Two rails carry a camera mount under a multirotor. Each is an anodised aluminium tube, 10 mm outside with a 1 mm wall, held at both ends in rubber grommets. Nothing yet stops the rails from sliding out lengthwise, or the camera mount from sliding forwards.

A stop is needed on each rail just inside each end grommet:
- the grommets' end faces are 15 mm across
- at the front, the camera mount's own grommet faces the end grommet, 9 mm away, and must be held there
- a bar crosses 11 mm above the rail's axis
- the camera mount weighs 0.4 kg; allow 20 N for knocks
- the stop must come off with a hand tool, and the rail must not be drilled

Vibration, dry use. 800 a year.

A ring with a set screw grips an undrilled rail and comes off with a hex key. It is 9 mm long, so at the front it fills the gap and touches both grommets, holding rail and camera mount with one piece. The rear uses the same part.

The outside is 16 mm. That covers the grommets' 15 mm faces and passes 3 mm below the bar. The bore is 10.1 mm, a sliding fit on the rail, with its edges broken so that it does not scrape the anodising.

This leaves a wall of nearly 3 mm, enough for about six turns of an M3 thread at mid-length. One screw a collar is plenty for 20 N, and it is tightened gently because the tube's wall is only 1 mm. Vibration would work such a lightly tightened screw loose, so it is set with medium threadlocker, which a hex key can still break. The ring is turned from 6061-T6 bar, then cross-drilled and tapped.

The model, in FreeCAD:

```python
"""Rail collar."""

import FreeCAD as App
import Part
from FreeCAD import Vector

RAIL_D = 10
COLLAR_D = 16
COLLAR_L = 9
COLLAR_BORE = RAIL_D + 0.1


def section(outside, inside):
    """Half the section of a round piece, from (r, z) rows that rise along the axis."""
    rows = [*outside, *reversed(inside), outside[0]]
    return Part.Face(Part.makePolygon([Vector(r, 0, z) for r, z in rows]))


def rod(d, z0, z1, edge=0.3):
    """Rows of a plain diameter with both edges broken."""
    return [(d / 2 - edge, z0), (d / 2, z0 + edge), (d / 2, z1 - edge), (d / 2 - edge, z1)]


def bore(d, z0, z1, edge=0.2):
    return [(d / 2 + edge, z0), (d / 2, z0 + edge), (d / 2, z1 - edge), (d / 2 + edge, z1)]


half = section(rod(COLLAR_D, 0, COLLAR_L), bore(COLLAR_BORE, 0, COLLAR_L, 0.3))
collar = half.revolve(Vector(0, 0, 0), Vector(0, 0, 1), 360)
screw = Part.makeCylinder(3 / 2, COLLAR_D, Vector(0, 0, COLLAR_L / 2), Vector(1, 0, 0))  # M3
collar = collar.cut(screw).removeSplitter()

result = collar
Part.show(result)
```
